Two sliders on the deck of a record player, for speed and record size, need the same finger piece, so 200,000 are made a year. Measure heights from the top of the deck, which is 2.5 mm thick. Each slider moves 4 mm along x in a slot 15.6 mm long in x and 18 mm wide. The speed slider runs straight. The size slider is a lever on a pivot 83.5 mm behind its knob: the knob stands square at the right end of the travel and is turned 2.7 degrees, clockwise from above, at the left end. From below comes a plastic stem, 6 mm square from 0 to 2.5 mm and up to 6.4 mm square further down; it carries the piece, and clicks over with about 3 N. The slot must stay covered at both ends of the travel, and the piece must not come off upward in use. Below the deck there is room down to -8 mm; beside the speed slot it ends at two screw posts, 6.6 mm thick and 16 mm to either side of the slot's middle.

This is a small visible piece in large numbers, held by a stem and trapped by the deck. I mould it in ABS, which gives a good surface and enough give for a press fit.

The grip is 10.8 x 13 mm at its foot and 4.5 mm above the deck. With 4 mm of travel it needs 14.8 mm of the 15.6 mm slot, or 15.1 mm where the size lever turns it. The turn takes its room at the left end, where a foot of 11 mm leaves only 0.04 mm. Mouldings vary by more, and the grip could meet the slot's end before the lever has its full travel; 10.8 mm leaves 0.14 mm. Its sides lean 3 degrees and its top edge is rounded.

Under the deck a flange, 21 mm along x, 20 mm across and 1.3 mm thick, hides the slot. For the speed slider 20 mm along x is enough: it covers the far edge by 0.2 mm at either end of the travel. On the size slider 20 mm falls short: turned at the left end, it leaves a sliver up to 0.2 mm wide open at the slot's front right corner. At 21 mm the flange covers that corner by 0.3 mm and the speed slot's far edge by 0.7 mm, and clears the speed slider's screw posts by 0.2 mm. It runs 0.2 mm below the deck, which also stops the knob being pulled off, so the press fit only has to take out play.

The socket is 5.92 mm square over its last 2.5 mm, 0.08 mm tight on the stem. Below that it widens to 6.5 mm, to guide the stem in and clear its thicker part.

The part in OpenSCAD (millimetres):

```openscad
// Knob.

$fn = 96;

WALL = 2.5;
DRAFT = 0.6;
// a press seat in a moulding: its length without draft, and its interference
GRIP = 2.5;
TIGHT = 0.08;
KNOB_W = 10.8;  // clears the slot's end where the size lever turns the knob
FLANGE_W = 21;  // covers the slot there too, and passes between the speed slider's screw posts
KNOB_L = 13;
KNOB_Z = -4;
KNOB_PEG = 6;

eps = 0.01;

// A rib or pad with corners of radius r at z0, and its top edge rounded by top_r.
module block(w, length, z0, z1, r, draft = DRAFT, top_r = 0) {
    steps = 24;
    arc_x = r - (z1 - top_r - z0) * tan(draft) - top_r / cos(draft);
    top = top_r > 0
        ? [for (i = [0 : steps])
            let (a = draft + (90 - draft) * i / steps)
            [arc_x + top_r * cos(a), z1 - top_r + top_r * sin(a)]]
        : [[r - (z1 - z0) * tan(draft), z1]];

    hull()
        for (x = [-1, 1], y = [-1, 1])
            translate([x * (w / 2 - r), y * (length / 2 - r), 0])
                rotate_extrude()
                    polygon(concat([[0, z0], [r, z0]], top, [[0, z1]]));
}

// A square pocket whose mouth is at z0.
module pocket(w, z0, z1, draft = DRAFT) {
    mouth = w + 2 * eps * tan(draft);
    end = w - 2 * (z1 - z0) * tan(draft);

    translate([0, 0, z0 - eps])
        linear_extrude(height = z1 - z0 + eps, scale = end / mouth)
            square(mouth, center = true);
}

module knob() {
    difference() {
        union() {
            block(FLANGE_W, 20, KNOB_Z, -WALL - 0.2, r = 1);
            block(KNOB_W, KNOB_L, -WALL - 0.2, 4.5, r = 1, draft = 3, top_r = 0.5);
        }
        pocket(KNOB_PEG + 0.5, KNOB_Z, 2.5 - GRIP);
        pocket(KNOB_PEG - TIGHT, 2.5 - GRIP, 2.5, draft = 0);
    }
}

knob();
```
